The nose of an underwater vehicle needs lift placed high, to help keep it upright. Datum: the hull's axis at the front face of a flat sensor plate; x to port, z up.

- At least 0.45 kg of lift in the sea, centred 60 mm or more above the axis; depth to 300 m.
- It sits on the plate's front face. Camera and lamp bodies end 48 mm ahead of that face, at x ±34, z 71.
- Their cable bosses, 10 mm across, reach 8 mm further back. The leads run from there to holes in the plate at x ±62, z 40.
- Screw heads 10 mm across stand on the plate at x ±91, z 52, and a key must reach them.
- Support legs reach up to z 22.5.
- The fairing's inside radius is 124.5 mm at 45 mm ahead of the plate, and larger everywhere nearer to it.
- 30 a year.

Only the upper part of the nose is useful, so the float is a disc of 123 mm radius cut off flat at z 28. That clears the support legs by 5.5 mm and the fairing by 1.5 mm at the front edge. Its thickness of 44.8 mm stops 3 mm short of the camera and lamp.

I rout it from rigid closed-cell foam of 250 kg/m³, rated for 500 m, and glue it to the plate. The volume is about 0.67 litres, which lifts 0.67 x (1.025 - 0.25) = 0.52 kg, with its centre nearly 70 mm above the axis.

Two slots, 14 mm wide, start behind the camera and the lamp. They take the cable bosses, lead the cables over the holes in the plate, and run out through the flat side. Two 12.4 mm holes let the screw heads and their key through, so the plate comes off with the float still on it.

CAD program (CadQuery, mm):

```python
"""Nose float."""

import math
import cadquery as cq

EYE_X = 34
EYE_Z = 71
POST_D = 12
POSTS = [(sx * 91, sz * 52) for sx in (-1, 1) for sz in (-1, 1)]
LANES = [(sx * 62, sz * 40) for sx in (1, -1) for sz in (1, -1)]
FLOAT_T = 45
FLOAT_PLAY = 0.2

FLOAT_H = FLOAT_T - FLOAT_PLAY
ROD_HOLE_D = POST_D + 0.4
NOSE_FLOAT_R, NOSE_FLOAT_Z, NOSE_WAY_W = 123, 28, 14


def make_nose_float():
    """High in the nose, on the sensor plate, with a way for the lead of each upper optic.
    Here x is to port and y is up; z points forward from the plate's front face."""
    upper = (
        cq.Workplane("XY")
        .box(2 * NOSE_FLOAT_R, NOSE_FLOAT_R, FLOAT_H, centered=(True, False, False))
        .translate((0, NOSE_FLOAT_Z, 0))
    )
    rods = cq.Workplane("XY").pushPoints(POSTS).circle(ROD_HOLE_D / 2).extrude(FLOAT_H)
    body = cq.Workplane("XY").circle(NOSE_FLOAT_R).extrude(FLOAT_H).intersect(upper).cut(rods)
    for way, lane in ((1, LANES[0]), (-1, LANES[2])):
        dx, dy = way * EYE_X - lane[0], EYE_Z - lane[1]
        lead_way = (
            cq.Workplane("XY")
            .center(*lane)
            .slot2D(2 * math.hypot(dx, dy) + NOSE_WAY_W, NOSE_WAY_W, math.degrees(math.atan2(dy, dx)))
            .extrude(FLOAT_H)
        )
        body = body.cut(lead_way)
    return body


result = make_nose_float()
```
